On an ultra-low freezer, the outermost seal line is made by two soft seals that meet, one on the cabinet and one on the door. This is the door's half, for the top and bottom edges.

Everything is measured inward from the door's outer edge, 1,030 mm long here. The seal line is at 47 mm. A plastic strip on the door carries the part and has a 3 mm slot on that line, through 2 mm of plastic, with a space 6 mm wide and 8 mm deep behind. It must push in by hand and stay when the door is pulled open. Upright lengths join it at 45° and are bonded on.

The cabinet's bulb is 24 mm wide and 11.5 mm high when free. The shut door leaves 16 mm between the two plastic strips, and the pair should be squeezed 3.5 mm in all. The chamber is at -80 °C and the room at 32 °C.

Quantity: two per freezer, 6,000 a year.

The height follows from the gap: 16 mm plus 3.5 mm of squeeze, less the cabinet's 11.5 mm bulb, leaves 8 mm. I make it as wide as the bulb it meets, 24 mm, so the two still bear on each other if the door hangs a little off.

It is hollow, with 1.5 mm walls, so that it gives way together with the other bulb and adds little to the closing force. The rounded shoulders have a 6 mm radius, and a flat 1.5 mm base lies on the plastic strip.

One barbed dart runs along the middle of the base. Its 5.2 mm barb is pressed through the 3 mm slot and opens again behind the 2 mm plastic, which holds the gasket when the door is pulled away. The dart reaches 7 mm down, short of the channel's floor.

Silicone keeps its spring in the cold. The profile is extruded and mitred at 45°, which makes each length 960 mm on its outer side and 912 mm on its inner.

The model, in FreeCAD:

```python
"""Short door gasket."""

import math

import FreeCAD as App
import Part
from FreeCAD import Vector

WIDTH = 1030
GAP = 20
BULBS = (47, 77, 107)
BULB_W = 24
BREAKER_T = 2
DOOR_BULB = 8


def mitred(section, length):
    """A length of a frame's profile; x runs in from the door's outer edge."""
    bar = section.translated(Vector(0, -length / 2, 0)).extrude(Vector(0, length, 0))
    plan = Part.makePolygon([
        Vector(0, -length / 2, -2 * GAP),
        Vector(length / 2, 0, -2 * GAP),
        Vector(0, length / 2, -2 * GAP),
        Vector(0, -length / 2, -2 * GAP),
    ])
    return bar.common(Part.Face(plan).extrude(Vector(0, 0, 4 * GAP)))


def arch(width, height, radius, foot):
    """A face in XZ with rounded top corners; foot runs from right to left."""
    x = width / 2
    k = radius * (1 - math.sqrt(0.5))
    left = Vector(-x, 0, height - radius)
    top_left = Vector(-x + radius, 0, height)
    top_right = Vector(x - radius, 0, height)
    right = Vector(x, 0, height - radius)
    edges = [
        Part.Arc(left, Vector(-x + k, 0, height - k), top_left).toShape(),
        Part.LineSegment(top_left, top_right).toShape(),
        Part.Arc(top_right, Vector(x - k, 0, height - k), right).toShape(),
    ]
    points = [right] + [Vector(u, 0, v) for u, v in foot] + [left]
    edges += Part.makePolygon(points).Edges
    return Part.Face(Part.Wire(edges))


length = WIDTH
height = DOOR_BULB
radius = min(height - 2, 11)

outer = arch(BULB_W, height, radius, [
    (BULB_W / 2, 0),
    (1.4, 0), (1.4, -2), (2.6, -2), (0.7, -7), (-0.7, -7), (-2.6, -2), (-1.4, -2), (-1.4, 0),
    (-BULB_W / 2, 0),
])
inner = arch(BULB_W - 3, height - 1.5, radius - 1.5, [
    ((BULB_W - 3) / 2, 1.5),
    (-(BULB_W - 3) / 2, 1.5),
])

origin = Vector(BULBS[0], 0, BREAKER_T)
result = mitred(outer.translated(origin), length).cut(mitred(inner.translated(origin), length))
Part.show(result)
```
